This is the wearing part of a robot's vacuum gripper: it seals on flat, dry panels and is changed by hand.

Measured forward from the fitting's shoulder:

- a nipple 12 mm in diameter and 6.5 mm long, then a flange 15.5 mm in diameter and 1.8 mm thick, with its nose chamfered to 13.5 mm;
- a strengthening ring of 17.2 mm bore and 2.3 mm width goes round the part, from 2.6 to 4.9 mm.

Requirements:

- hold 40 N of straight pull at -60 kPa, and 25 N sideways;
- seal on work whose height varies by 2 mm;
- cover a spot no more than 50 mm across;
- not draw thin sheet into a dimple;
- put the lip no more than 20 mm from the shoulder;
- stand oil mist.

We need 1,500 a year, plus spares.

Oil mist and a lip that must bend call for nitrile rubber, pressed and cured in a mould. Two side pieces form the groove for the ring, and the finished cup is stretched off its core.

The pull sets the diameter. Inside the skirt's root, 30.4 mm across, -60 kPa gives 43.5 N. With the lip outside that, the cup is 42 mm across and spreads to about 43 mm when pressed. The sideways grip needs a test.

The lip thins to a 0.5 mm edge and folds 2.5 mm before the work meets twelve cleats. These support thin sheet, and the gaps between them let air through.

The neck's bore is 11 mm, so it grips the 12 mm nipple and seals there, while a 15.5 mm pocket holds the flange. The bore opens in a cone to 14.6 mm, which takes in the flange's 13.5 mm nose so that it can be pushed on by hand. The ring's groove is 18 mm in diameter, 0.8 mm over the ring's bore. The lip ends 13 mm from the shoulder.

CAD program (CadQuery, mm):

```python
"""Cup: z = 0 at the lip, the neck toward +z; the fitting's shoulder is at z = 13."""

import cadquery as cq

NIPPLE_D, NIPPLE_L = 12.0, 6.5
FLANGE_D = 15.5
CUP_D, CUP_H = 42.0, 13.0
LIP_T = 0.5  # a thinner edge would not fill in the mould
SKIRT_D, SKIRT_Z = 33.4, 2.8  # the thin lip ends here
DOME_D, DOME_Z = 32.4, 3.6
SHOULDER_D, SHOULDER_Z, SHOULDER_ROUND = 23.0, 6.8, 0.5
CUP_NECK_D = 20.0
RING_Z = 8.1
RING_W = 2.3
RING_GROOVE_D = 18.0
SEAM = 0.2  # the mould's parting line, down two sides
NECK_MOUTH_D, NECK_LEAD = 14.6, 3.0  # a cone that takes in the nose of the fitting's flange
NECK_STRETCH = 1.0
LIP_LAND, HINGE_D, HINGE_Z, ROOF_D, ROOF_Z = 1.0, 30.4, 2.7, 20.0, 5.2  # inside of the skirt
CUP_FLEX = 2.5  # the lip yields until the cleats meet the work
CLEATS, CLEAT_W, CLEAT_FROM, CLEAT_TO = 12, 1.6, 8.8, 14.5

bore_r, flange_z, rib_top = (NIPPLE_D - NECK_STRETCH) / 2, CUP_H - NIPPLE_L, (ROOF_Z + SHOULDER_Z) / 2

# Lip, dome, and the neck with its coned mouth and its groove for the ring
wall = cq.Sketch().polygon([
    (CUP_D / 2 - LIP_LAND, 0), (CUP_D / 2, 0), (CUP_D / 2, LIP_T), (SKIRT_D / 2, SKIRT_Z), (DOME_D / 2, DOME_Z),
    (SHOULDER_D / 2, SHOULDER_Z), (SHOULDER_D / 2, RING_Z), (RING_GROOVE_D / 2, RING_Z),
    (RING_GROOVE_D / 2, RING_Z + RING_W), (CUP_NECK_D / 2, RING_Z + RING_W), (CUP_NECK_D / 2, CUP_H),
    (NECK_MOUTH_D / 2, CUP_H), (bore_r, CUP_H - NECK_LEAD), (bore_r, flange_z), (FLANGE_D / 2, flange_z),
    (FLANGE_D / 2, ROOF_Z), (ROOF_D / 2, ROOF_Z), (HINGE_D / 2, HINGE_Z), (CUP_D / 2 - LIP_LAND, 0),
])
corners = [(SHOULDER_D / 2, RING_Z), (CUP_NECK_D / 2, CUP_H), (SKIRT_D / 2, SKIRT_Z), (DOME_D / 2, DOME_Z)]
for x, z in corners:
    wall = wall.vertices(cq.selectors.NearestToPointSelector((x, z, 0))).fillet(SHOULDER_ROUND).reset()
cup = cq.Workplane("XZ").placeSketch(wall).revolve(360, (0, 0, 0), (0, 1, 0))

# Cleats keep thin work from being drawn in, and leave air ways between them
rib = (
    cq.Workplane("XZ")
    .polyline([(CLEAT_FROM, CUP_FLEX), (CLEAT_TO, CUP_FLEX), (CLEAT_TO, DOME_Z),
               (ROOF_D / 2, rib_top), (CLEAT_FROM, rib_top)])
    .close()
    .extrude(CLEAT_W / 2, both=True)
)
cup = cup.union(cq.Workplane("XY").polarArray(0, 0, 360, CLEATS).eachpoint(lambda loc: rib.val().moved(loc)))

# Parting line, on the outside only
seam = (
    cq.Workplane("XZ")
    .placeSketch(wall.moved(cq.Location((SEAM, 0, 0))))
    .extrude(SEAM / 2, both=True)
    .intersect(cq.Workplane("XY").box(CUP_D, CUP_D, 2 * CUP_H))
)
cup = cup.union(cq.Workplane("XY").polarArray(0, 0, 360, 2).eachpoint(lambda loc: seam.val().moved(loc)))

result = cup
```
